Above the control panel of our 19-inch cabinet there is an open slot, wide enough for a finger, with up to 480 V inside. Design the piece that closes it, 20 a year.

The frame's top front tube is mild steel, 50 mm high, its corners rounded by 6 mm. Take its lower rear edge, as if it were sharp, as datum. The panel's top edge is 12.5 mm below it, and the panel's front face 12 mm behind it. The panel is put in and taken out straight from the front, and must pass without being tilted.

On the left and right are the cabinet's posts, 540 mm apart. The rack's side cheeks are lowered in from above later on. Their front faces are 15.5 mm behind the datum, and that way must stay free.

Nothing hangs on this piece; it only has to withstand a push by hand. The cabinet stands in a dry place.

The slot is straight and the tube above it is steel, so a sawn length of 30 x 12 mm flat bar, welded to the tube's rear face, closes it with no folding or screws. It is mild steel and is powder-coated with the frame.

Of its 30 mm height, 18.3 mm lie behind the tube, 12.3 mm of them against its flat face, and 11.7 mm hang below. That leaves 0.8 mm above the panel: too little for a finger, but enough for the panel to slide out underneath.

The 12 mm thickness fills the step between the tube's rear face and the panel's front. The bar's back is then level with the panel's face, and the cheeks still come down 3.5 mm behind it.

It is 538 mm long, 1 mm short of the post at each end, so it drops into a welded frame without fitting.

The part in build123d (millimetres):

```python
"""Rack header.

x runs from the cabinet's left side, y backward from its front and z up from its bottom.
The datum, the tube's lower rear edge, is at y = 30, z = 1780.
"""

import math
from build123d import *

CABINET_W = 600
RIGHT = (1, 0, 0)
BACK = (0, 1, 0)
UP = (0, 0, 1)
ADD, CUT = Mode.ADD, Mode.SUBTRACT
HERE = Location()
BAR = 30
UNIT = 44.45
RACK_Y = 45
PANEL_T = 3
PANEL_Z = 1146


def block(x0, x1, y0, y1, z0, z1, mode=ADD, r=0, along="z"):
    """A block or pocket between two corners, its edges along one axis rounded by r."""
    (x0, x1), (y0, y1), (z0, z1) = sorted((x0, x1)), sorted((y0, y1)), sorted((z0, z1))
    if r:
        u0, u1, v0, v1, w0, w1 = {"z": (x0, x1, y0, y1, z0, z1), "y": (x0, x1, z0, z1, y0, y1), "x": (y0, y1, z0, z1, x0, x1)}[along]
        return prism([(u0, v0, r), (u1, v0, r), (u1, v1, r), (u0, v1, r)], along, w0, w1, mode)
    with Locations((x0, y0, z0)):
        Box(x1 - x0, y1 - y0, z1 - z0, align=Align.MIN, mode=mode)


def outline(points):
    """A face through corners (u, v) or (u, v, radius)."""
    with BuildSketch(mode=Mode.PRIVATE) as sketch:
        with BuildLine():
            Polyline(*[p[:2] for p in points], close=True)
        make_face()
        for radius in sorted({p[2] for p in points if len(p) > 2}):
            corners = [p[:2] for p in points if p[2:] == (radius,)]
            fillet([v for v in sketch.vertices() if any(math.dist((v.X, v.Y), c) < 1e-4 for c in corners)], radius)
    return sketch.sketch


def prism(points, along, start, end, mode=ADD):
    """Extrudes an outline: along z its corners are (x, y), along y (x, z), along x (y, z)."""
    plane, way = {"z": (Plane.XY.offset(start), UP), "y": (Plane.XZ.offset(-start), BACK), "x": (Plane.YZ.offset(start), RIGHT)}[along]
    extrude(plane * outline(points), amount=end - start, dir=way, mode=mode)


def holes(*patterns, at=HERE):
    """Drills the piece for these screws; at: where it, or each of its copies, stands."""
    box = Compound(solids()).bounding_box(optimal=False)
    for pattern in patterns:
        drill = Solid.revolve(Face(Wire.make_polygon([(d / 2, 0, z) for d, z in pattern.section()])), 360, Axis.Z)
        add([drill.moved(seat) for seat in pattern.within(at, box)], mode=CUT)


def flat_piece(box, *patterns, at=HERE, r=0, along="z"):
    """A plate or bar, drilled for its screws."""
    with BuildPart() as piece:
        block(*box, r=r, along=along)
        holes(*patterns, at=at)
    return piece.part


z = PANEL_Z + 14 * UNIT

result = flat_piece((BAR + 1, CABINET_W - BAR - 1, BAR, RACK_Y - PANEL_T, z, z + 30))
```
